An underwater vehicle's transformer stands in an oil-filled tank made of a base, a lid and the wall between them. Design the wall.

Base and lid are flat discs, each with a spigot 12 mm long and 189.84 mm across that carries a 185 x 3 O-ring in a groove 185.2 mm across at its floor. Four tie rods, 8 mm thick on a 110 mm radius, pull the discs together outside the wall. From the base's joint face, the transformer is 176 mm across and its clamp ends at 210. A rectifier hangs 38 mm below the lid's joint face.

The oil is kept 0.5 bar above the sea at every depth, and the transformer's heat must get out through the tank. The transformer takes 1,000 V. Straps earth the base and the lid to the vehicle's frame; the wall has no strap, and must be earthed through them. Six a year.

With oil inside, the wall sees only 0.5 bar, or less than 1 MPa of stress. Depth doesn't size it; sealing and handling do. A 200 x 6 tube in 6061 leaves 6 mm of oil around the transformer, clears the tie rods by 6 mm, and conducts heat well to the sea.

Clamp and rectifier need 210 + 38 = 248 mm. I make the tube 255 mm long, which keeps them 7 mm apart.

Drawn tube is not round enough for an O-ring. Both ends are therefore faced, and bored to 190 mm for a depth of 14 mm, with a 1 mm lead-in and a taper back to the raw bore. The gap over the groove is then 2.4 mm, and the 3 mm cord is squeezed by a fifth. The ends are alike, so it fits either way up. Anodising protects it, but also insulates. Both end faces are therefore masked and left bare, and must bear on bare metal of base and lid: clamped between them, the wall is earthed, and a fault in the transformer can't leave it live.

CAD program (OpenSCAD, mm):

```openscad
// Tank tube.

$fn = 360;

TANK_TUBE = [200, 6]; // diameter, wall
TANK_L = 255;

TANK_BORE_R = TANK_TUBE[0] / 2 - TANK_TUBE[1] + 1;

r = TANK_TUBE[0] / 2;
bore = r - TANK_TUBE[1];
seal = TANK_BORE_R;
chamfer = 1;

rotate_extrude()
    polygon([
        [seal + chamfer, 0],
        [r, 0],
        [r, TANK_L],
        [seal + chamfer, TANK_L],
        [seal, TANK_L - chamfer],
        [seal, TANK_L - 14],
        [bore, TANK_L - 16],
        [bore, 16],
        [seal, 14],
        [seal, chamfer]
    ]);
```
